The belt on our tester's motor pulley can creep upwards off the teeth, since the shaft stands upright and the pulley has a rim only at its lower end. We need an upper rim.

The pulley's toothed face is 18 mm wide and 30.7 mm across the tips, and its top is flush with the end of the 14 mm motor shaft. The belt is 15 mm wide; its back runs on a 34.1 mm circle. The shaft's end has an M5 thread, 12 mm deep, on its axis.

Speed is 3000 rpm at most. The rim feels only the light sideways push of a wandering belt. The endless belt is put on before the rim and must come off again for service. It all happens inside a closed, dry cabinet. Plan for 150 a year.

A flat disc held by one M5 screw in the shaft's end is enough, provided that the screw goes in with medium thread locker: the shaft starts, stops and reverses, which can work a dry screw loose. With the screw out, the disc lifts off and the belt can be changed.

Its diameter is 38 mm. The belt's back runs at 34.1 mm, so the disc stands almost 2 mm above it all round, and the belt can't slip over the edge. The hole is 5.5 mm, which keeps the disc within 0.25 mm of the shaft's axis. As the pulley is flush with the shaft, the disc lies flat on both.

The belt pushes only lightly, so 1.52 mm sheet will do. I cut it by laser from galvanised DX51D, whose zinc is protection enough in a dry cabinet without a further coat. Tumbling matters more: it takes the sharp laser edge off the rim, which would otherwise wear the side of the belt.

CAD program (CadQuery, mm):

```python
"""Motor flange."""

import cadquery as cq

SKIN = 1.52
CLEAR = {3: 3.4, 4: 4.5, 5: 5.5, 6: 6.6, 8: 9, 10: 11, 12: 13.5}
FLANGE_D = 38


def make_ring(inside, outside, height):
    """A flat disc with a central hole, standing on z = 0."""
    return cq.Workplane("XY").circle(outside / 2).circle(inside / 2).extrude(height)


result = make_ring(CLEAR[5], FLANGE_D, SKIN)
```
